Inside a robot's torso, a servo stands upright and turns the head. Design the support that joins servo and neck bearing to the shoulder beam. The datum is the beam's top face on the pan axis; x is sideways and +y is to the rear.

- Beam: M3 threads at (±37, ±12). Two M5 screw heads, 2.8 high, at (±10, 0). Cable grommets begin at x = ±43.
- Bearing housing: 37.5 across, standing at z = 41.0, with M3 screws from above at (±15.5, 0) and (0, -15.5). Its shaft begins 1.5 above that seat.
- Servo, below the housing: 20.5 wide, from y = -10.3 to 30.8, 28.5 high, with a 4 mm boss under it. Its 20 mm horn stands 4 out of its top and mustn't touch the shaft. M2 threads at (±7, 20) and (±7, 27.5). Two plugs stand 4 out of its rear end.
- Loads: 13 N of head and neck, 2.5 N m of nodding and 2.5 N m of turning. The head turns 60° to either side, and the nodding axis with it.
- 30 a year, in a dry torso.

Servo and housing share one axis, so I hang one under a sheet and stand the other on it. A bent hat of 3 mm aluminium does that in one piece.

The thickness comes from the horn. It stands 4 mm out of the servo, so it ends 1 mm above the sheet, and the shaft starts half a millimetre higher.

The legs are 48 mm apart outside, so the top is flat to x = ±17.9, just past the housing's threads; the housing's rim stands 0.8 mm over the bends, which fall away under it. The servo's leads leave through the open rear. The legs are 54 mm deep, from y = -21 to 33, alongside the whole servo. With the head to the front, nodding loads them along that depth: 1250 N mm on each, over 3 x 54²/6, is under 1 MPa. With the head turned by 60°, 0.87 of the moment bends the hat sideways: 1090 N mm on each half, over (54 - 22 - 3) x 3²/6 beside the horn's hole and the housing's front thread, is 25 MPa. The sheet, 5052-H32, yields at 160 or more. The feet end at x = ±42, just short of the grommets. Each foot screw sees 2500/24/2 = 52 N with the head to the front. With it turned, one leg lifts with 2170/45 = 48 N, 19.5 mm inside the foot's edge, and the foot pries on that edge, 5 mm outside the screws: 48 x 19.5/5/2, and 26 N of what nodding is left, make 120 N. An M3 screw holds over ten times that.

The housing's three screws go into M3 threads in the sheet, six turns deep. These holes and the servo's are drilled in a jig after bending, so that errors in the bends don't shift the axis.

The part in FreeCAD (millimetres):

```python
"""Neck bridge. z counts from the table under the robot: the beam's top face lies at z = 412.48. x and y are the brief's."""

import FreeCAD as App
import Part
from FreeCAD import Vector

SHIM = 0.91
THICK = 3.04
CLEAR = {2: 2.4, 3: 3.4, 4: 4.5, 5: 5.5}  # clearance holes by thread
CASTOR_OUT = 9.5
CASTOR_SHIMS = 2  # under each of the robot's castors
BOTTOM_Z = CASTOR_OUT + CASTOR_SHIMS * SHIM
PILLAR_L = 122.5
FLOOR_Z = BOTTOM_Z + THICK
MIDDLE_Z = FLOOR_Z + PILLAR_L
TOP_Z = MIDDLE_Z + THICK + PILLAR_L
DECK_TOP = TOP_Z + THICK
SLIM_HORN_D = 20
SLIM_HOLES = [(x, y) for x in (-7, 7) for y in (-20, -27.5)]
POST_L = 144
BEAM_Z = DECK_TOP + POST_L
HOUSING_PCD = 31
HOUSING_SCREWS = [(-HOUSING_PCD / 2, 0), (0, HOUSING_PCD / 2), (HOUSING_PCD / 2, 0)]
SHAFT_TO = 26
NECK_FOOT_Z = 479.5
BRIDGE_Z = NECK_FOOT_Z - SHAFT_TO
BRIDGE_W, BRIDGE_FOOT, BRIDGE_Y = 48, 42, (-21, 33)
BRIDGE_SCREWS = [(x, y) for x in (-37, 37) for y in (-12, 12)]
UP = Vector(0, 0, 1)
DOWN = Vector(0, 0, -1)
BACK = Vector(0, 1, 0)


def bore(places, d, depth, way):
    """Holes that go in at these places."""
    return [Part.makeCylinder(d / 2, depth, place, way) for place in places]


def bent(y, points, t, radius=None):
    """The section of a sheet whose middle runs through these points; its inside radius is its thickness, if no other is given."""
    radius = radius or t
    points = [Vector(x, y, z) for x, z in points]
    ways = [(b - a).normalize() for a, b in zip(points, points[1:])]
    lefts = [Vector(-way.z, 0, way.x) for way in ways]
    sides, starts, ends = [], [], []
    for side in (1, -1):
        edges = []
        at = points[0] + lefts[0] * (side * t / 2)
        starts.append(at)
        # every bend is square
        for p, u, v, left in zip(points[1:-1], ways, ways[1:], lefts):
            inside = left.dot(v) * side > 0
            r = radius if inside else radius + t
            centre = p + (v - u) * (radius + t / 2)
            a, b = centre - v * r, centre + u * r
            middle = centre + (u - v).normalize() * r
            edges += [Part.LineSegment(at, a).toShape(), Part.Arc(a, middle, b).toShape()]
            at = b
        end = points[-1] + lefts[-1] * (side * t / 2)
        edges.append(Part.LineSegment(at, end).toShape())
        ends.append(end)
        sides.append(edges)
    first, last = Part.LineSegment(*starts).toShape(), Part.LineSegment(*ends).toShape()
    return Part.Face(Part.Wire(sides[0] + [last] + sides[1][::-1] + [first]))


def pan_frame():
    return App.Placement(Vector(0, 0, BRIDGE_Z), App.Rotation(UP, 180))


def drive_seat(frame):
    """The holes for a slim servo behind the sheet and a bearing housing before it; the housing's are tapped M3."""
    holes = []
    for spots, d in (([(0, 0)], SLIM_HORN_D + 2), (SLIM_HOLES, CLEAR[2]), (HOUSING_SCREWS, 3)):
        places = [frame.multVec(Vector(x, y, 0)) for x, y in spots]
        holes += bore(places, d, THICK, frame.Rotation.multVec(DOWN))
    return holes


x, foot, top = (BRIDGE_W - THICK) / 2, BEAM_Z + 1.5 * THICK, BRIDGE_Z - THICK / 2
section = bent(BRIDGE_Y[0], [(-BRIDGE_FOOT, foot), (-x, foot), (-x, top), (x, top), (x, foot), (BRIDGE_FOOT, foot)], THICK)
bridge = section.extrude(BACK * (BRIDGE_Y[1] - BRIDGE_Y[0]))
screws = [Vector(sx, sy, BEAM_Z + THICK) for sx, sy in BRIDGE_SCREWS]
bridge = bridge.cut(drive_seat(pan_frame()) + bore(screws, CLEAR[3], THICK, UP))

result = bridge
Part.show(result)
```
